Please close the underside of one half of an equipment pod. Seen from above, with the wheel end at the top, the pod's inner face is on the right. Measure outward from that face, upward from the sills' underside, and lengthwise from the panel's middle.

The sills' centres are 32 and 490 out. The frame's profile turns up at 525 out and reaches 635 out at 148 high. A rail's outer face stands at 633 out, and a door begins 200 high. M6 screws enter the sills at −370, 0 and +310 lengthwise, and the rail at −370, 0 and +370, 180 high. Plus is toward the wheel.

A 15 mm steel deck lies level with the floor, under the sills, from +395 onward and out to 528. The neighbours at both ends stand 505 from the middle. A 22 mm cable gland goes through the floor at 90 out, −455.

Mud and wash water hit it, but it carries only itself. One person must be able to hold it up while screwing. We need 60 a year.

One sheet can form floor, slanted side and upright edge, which leaves no lengthwise seam for water. I use 2 mm 5052 aluminium, laser cut, folded twice with 2.5 mm inside radius, and powder coated. It weighs under 4 kg, where steel would weigh about 11, so one person can hold it overhead.

The panel is 1,002 mm long, which leaves a gap of about 4 mm at each end. The deck takes the floor's place at the wheel end. There the floor stops at +391, 4 mm short of the deck, and the cut runs up the slant to about 10 mm high, to clear the deck's edge. The slanted side carries on to the full length.

The six floor holes are 6.6 mm. The three in the upright edge are 7.6 mm, to absorb the error of two folds. The upright edge ends 196 mm high, just below the door. A 22.3 mm hole takes the gland.

The model, in build123d:

```python
"""Opposite belly. In the finished part the pod's inner face is at x = -600 and outward is toward -x; the sills' underside is at z = 1012, the panel's middle at y = 0, and the wheel toward +y."""

from build123d import *

def grid(xs, ys):
    return [(x, y) for x in xs for y in ys]


CLEAR = {3: 3.4, 4: 4.5, 5: 5.5, 6: 6.6, 8: 9, 10: 11, 12: 13.5, 16: 17.5, 20: 22}  # ISO 273, medium
BEND_R = {2: 2.5, 3: 4, 4: 5}  # inside radius for each sheet thickness
BUTTON_HOLE = 22.3  # IEC 60947-5-1
POD_IN = 600
POD_OUT = 1235
BILGE_X = 1125
DECK_Z, DECK_T = 997, 15
FLOOR_Z = DECK_Z + DECK_T
CHINE_Z = 1160
BAY_END = 1160
DECK = [(POD_IN, 1050), (BILGE_X + 3, 1050), (BILGE_X + 3, 1328), (1078, 1380), (1078, 1500), (720, 1500), (POD_IN, 1450)]
SILL = (60, 100, 4)
SKIN_T = 2
SEAM = 4
FRAME_IN = POD_IN + SKIN_T
SILL_XS = (FRAME_IN + SILL[0] / 2, 1090)
LOW_RAIL_Z = 1210
RAIL_ROW = 18
WAIST = 150  # half length of the fixed panels between the doors
DOOR_L, DOOR_Y = BAY_END - WAIST - 2 * SEAM, (BAY_END + WAIST) / 2
DOOR_SCREWS = (-370, 0, 370)
BELLY_SCREWS = (-370, 0, 310)
TOOL_WAY = (690, 200)
OUT, IN, END, MID, UP, DOWN = (Vector(v) for v in ((1, 0, 0), (-1, 0, 0), (0, 1, 0), (0, -1, 0), (0, 0, 1), (0, 0, -1)))


def outline(points, r=0):
    with BuildSketch() as sketch:
        Polygon(*points, align=None)
        if r:
            fillet(sketch.vertices(), r)
    return sketch.sketch


def oblong(x0, x1, y0, y1, r=0):
    return outline([(x0, y0), (x1, y0), (x1, y1), (x0, y1)], r)


def bent_section(points, t):
    """The section of a folded sheet whose metal lies to the left of the line through the points."""
    line = [Vector(p) for p in points]
    ways = [(b - a).normalized() for a, b in zip(line, line[1:])]
    lefts = [UP.cross(w) for w in (ways[0], *ways, ways[-1])]
    other = [p + (a + b) * (t / (1 + a.dot(b))) for p, a, b in zip(line, lefts, lefts[1:])]
    with BuildSketch() as sketch:
        Polygon(*line, *reversed(other), align=None)
        for k in range(1, len(line) - 1):
            outside, inside = (line[k], other[k]) if ways[k - 1].cross(ways[k]).Z > 0 else (other[k], line[k])
            fillet(sketch.vertices().sort_by_distance(inside)[0], BEND_R[t])
            fillet(sketch.vertices().sort_by_distance(outside)[0], BEND_R[t] + t)
    return sketch.sketch


def face_at(point, normal=UP):
    return Plane(origin=point, z_dir=normal)


def level(z):
    return Plane.XY.offset(z)


def holes(points, d, plane=Plane.XY, depth=None):
    """Holes in the part being built: right through, or that deep from the plane."""
    with Locations(*[plane * Pos(*p) for p in points]):
        if depth:
            Cylinder(d / 2, depth, align=(Align.CENTER, Align.CENTER, Align.MAX), mode=Mode.SUBTRACT)
        else:
            Hole(d / 2)


def wall_holes(points, normal, d, depth):
    """Holes at those points of a face that looks along the normal."""
    with Locations(*[face_at(p, normal) for p in points]):
        Hole(d / 2, depth)


def slope_plane(line, z, side=1):
    """On the slant between the last two points of the line, at that height: x runs up the slope."""
    low, high = (Vector(x, 0, h) for x, h in line[-2:])
    slope = (high - low).normalized()
    return Plane(low + slope * ((z - low.Z) / slope.Z), x_dir=slope, z_dir=END.cross(slope) * side)


def make_belly_sheet(length, screws, sill_screws):
    under = FLOOR_Z - SKIN_T
    with BuildPart() as belly:
        extrude(Plane.XZ * bent_section([(POD_IN, under), (BILGE_X, under), (POD_OUT, CHINE_Z), (POD_OUT, LOW_RAIL_Z - SEAM / 2)], SKIN_T), length / 2, both=True)
        wall_holes([(x, y, under) for x, y in grid(SILL_XS, sill_screws)], DOWN, CLEAR[6], SKIN_T)
        wall_holes([(POD_OUT, y, LOW_RAIL_Z - RAIL_ROW) for y in screws], OUT, CLEAR[6] + 1, SKIN_T)
    return belly.part


def make_belly():
    bilge = slope_plane([(BILGE_X, FLOOR_Z - SKIN_T), (POD_OUT, CHINE_Z)], FLOOR_Z + 10)
    with BuildPart() as belly:
        add(make_belly_sheet(DOOR_L, DOOR_SCREWS, BELLY_SCREWS))
        extrude(bilge * oblong(-POD_IN, 0, -DOOR_L, DOOR_Y + SEAM - DECK[0][1]), POD_IN, both=True, mode=Mode.SUBTRACT)  # clears the deck
        holes([(TOOL_WAY[0], TOOL_WAY[1] - DOOR_Y)], BUTTON_HOLE, level(FLOOR_Z), SKIN_T)
    return belly.part


with BuildPart() as belly:
    mirror(make_belly(), Plane.YZ)

result = belly.part
```
